Front end of a robot's torque motor; it holds the main bearings. Measure z in mm from the bracket's seat, positive into the motor.

- Bracket: 140 H7 bore in front of z 0.
- Housing: 206 outside, face at z 12, with a 180 H7 mouth 8 deep. Eight M6 screws run from the bracket into it, on a 192 circle from 22.5°. A 6 mm dowel at the bottom of that circle clocks all three parts.
- Bearings: a sealed, matched pair, 80 outside, from z −2 to 30. A 106 ring, z −7 to −2, must always clamp them, though the pair may be 0.5 narrow.
- Windings start at z 22, 142 inside. The rotor widens at z 37; its 58 neck turns inside your part. Its magnet ring, 112 inside, reaches forward to z 31.

A rod pulls with 540 N, 75 in front of z 0. Keep dust out. The motor is tested before it meets the bracket. Twelve a year.

At the middle of the bearings, the rod's pull makes 540 × 0.089 = 48 Nm, so the pair sits deep in one solid piece. The shield is turned from 6061. The 140 mm spigot and the 80 mm bearing bore are cut in one holding, which keeps the shaft true to the bracket.

The bore ends at a lip, 72 mm inside, that stops the outer rings. The bore's front edge lies 0.8 mm behind the bearing's face, so the clamp ring still presses on a pair that is 0.5 mm narrow. Four M4 threads on a 94 mm circle take that ring's screws. The bearing nose is 104 mm outside, well within the windings, and ends at z 35. It reaches 4 mm into the rotor's magnet ring, with a gap of 4 mm all round, and stops 2 mm before the rotor widens.

The flange is 12 mm thick. Besides the eight M6 holes, it has four counterbored M5 holes that hold shield and housing together for the bench test. A groove in the 180 mm spigot takes an O-ring against dust.

CAD program (FreeCAD, mm):

```python
"""Front shield. The brief's z 0, the bracket's seat, is z 122 here; z points into the motor and y up."""

import math
import FreeCAD as App
import Part
from FreeCAD import Vector

PITCH = {3: 0.5, 4: 0.7, 5: 0.8, 6: 1, 8: 1.25, 10: 1.5, 16: 2}
CORE = {3: 2.5, 4: 3.3, 5: 4.2, 6: 5, 8: 6.8, 10: 8.5, 16: 14}
CLEAR = {3: 3.4, 4: 4.5, 5: 5.5, 6: 6.6, 10: 11, 16: 17.5}
CBORE = {4: 8, 5: 10, 6: 11, 10: 18}
LEAD_IN = 0.5
WIDE_SLIP = 0.12            # comes off the diameter of spigots over 100 across
PIN_GRIP = 0.02
NIP = 0.8                   # what clamps a matched pair of bearings stands so far off its own seat: the pair may be 0.5 under its width


def ring_of(radius, count, start=0):
    return [polar(radius, start + 360 * k / count) for k in range(count)]


def polar(radius, angle):
    return radius * math.cos(math.radians(angle)), radius * math.sin(math.radians(angle))


PLATE_Z = 104
PLATE_T = 20
PLATE_END = PLATE_Z + PLATE_T
MOTOR_SEAT = 2
SHIELD_Z = PLATE_END - MOTOR_SEAT
HOUSING_Z = SHIELD_Z + 12
MOTOR_D = 206
MOTOR_PILOT = 140
MOTOR_BOLT_R = 96
FLANGE_SCREWS = ring_of(MOTOR_BOLT_R, 8, 22.5)
SHIELD_SCREWS = ring_of(MOTOR_BOLT_R, 4, 45)
SHIELD_SEAT = 7
MOTOR_DOWEL = 6
MOTOR_DOWEL_AT = (0, -MOTOR_BOLT_R)
MAIN_BEARING = (50, 80, 16)     # 7010, a back-to-back pair
MAIN_Z = 120
MAIN_END = MAIN_Z + 2 * MAIN_BEARING[2]
MOUTH_D = 180
SEAL_W = 2.65
SEAL_H = 1.5
FRONT_SEAL_Z = HOUSING_Z + 2
SEAL_D = MOUTH_D - 2 * SEAL_H
CLAMP_SCREWS = ring_of(47, 4)
CLAMP_TAP = 9
SHIELD_OUT = (SHIELD_Z - 7, [(MOTOR_PILOT - WIDE_SLIP, SHIELD_Z), (MOTOR_D, HOUSING_Z), (MOUTH_D - WIDE_SLIP, FRONT_SEAL_Z),
                             (SEAL_D, FRONT_SEAL_Z + SEAL_W), (MOUTH_D - WIDE_SLIP, HOUSING_Z + 7), (104, MAIN_END + 5)])
SHIELD_IN = (SHIELD_Z - 7, [(108, MAIN_Z + NIP), (MAIN_BEARING[1], MAIN_END), (72, MAIN_END + 5)])


def contour(steps, edge=LEAD_IN, inside=False):
    """The (diameter, z) corners of turned steps, with each outward corner chamfered; a groove's lips stay sharp."""
    z, rows = steps
    way = -1 if inside else 1
    size = [-math.inf, *(way * row[0] for row in rows), -math.inf]
    groove = [0 < k <= len(rows) and size[k - 1] > size[k] < size[k + 1] for k in range(len(size))]
    points = []
    for k, (d, end) in enumerate(rows, 1):
        first, last = (0 if groove[n] else max(0, min(edge, (size[k] - size[n]) / 4)) for n in (k - 1, k + 1))
        first, last = (c if c > 0.1 else 0 for c in (first, last))
        points += [(d - way * 2 * first, z), (d, z + first)] if first else [(d, z)]
        points += [(d, end - last), (d - way * 2 * last, end)] if last else [(d, end)]
        z = end
    return points


def half_section(outside, bore):
    """The face to revolve about Z."""
    corners = [Vector(d / 2, 0, z) for d, z in contour(outside) + contour(bore, inside=True)[::-1]]
    return Part.Face(Part.makePolygon(corners + corners[:1]))


def holes(points, z, diameter, depth):
    """Cylinders that stand on z at each (x, y)."""
    return [Part.makeCylinder(diameter / 2, depth, Vector(x, y, z)) for x, y in points]


def drill_depth(size, thread):
    return thread + 2 * PITCH[size]


def tapped(points, z, size, depth):
    return holes(points, z, size, depth) + holes(points, z, CORE[size], drill_depth(size, depth))


def counterbored(points, z, size, seat, depth):
    return holes(points, z, CBORE[size], seat) + holes(points, z, CLEAR[size], depth)


shield = half_section(SHIELD_OUT, SHIELD_IN).revolve(Vector(0, 0, 0), Vector(0, 0, 1), 360)

flange_t = HOUSING_Z - SHIELD_Z
cutters = holes(FLANGE_SCREWS, SHIELD_Z - 1, CLEAR[6], flange_t + 2)
cutters += holes([MOTOR_DOWEL_AT], SHIELD_Z - 1, MOTOR_DOWEL - PIN_GRIP, flange_t + 2)
cutters += counterbored(SHIELD_SCREWS, SHIELD_Z, 5, SHIELD_SEAT, flange_t + 1)
cutters += tapped(CLAMP_SCREWS, MAIN_Z + NIP, 4, CLAMP_TAP)

result = shield.cut(cutters)
Part.show(result)
```
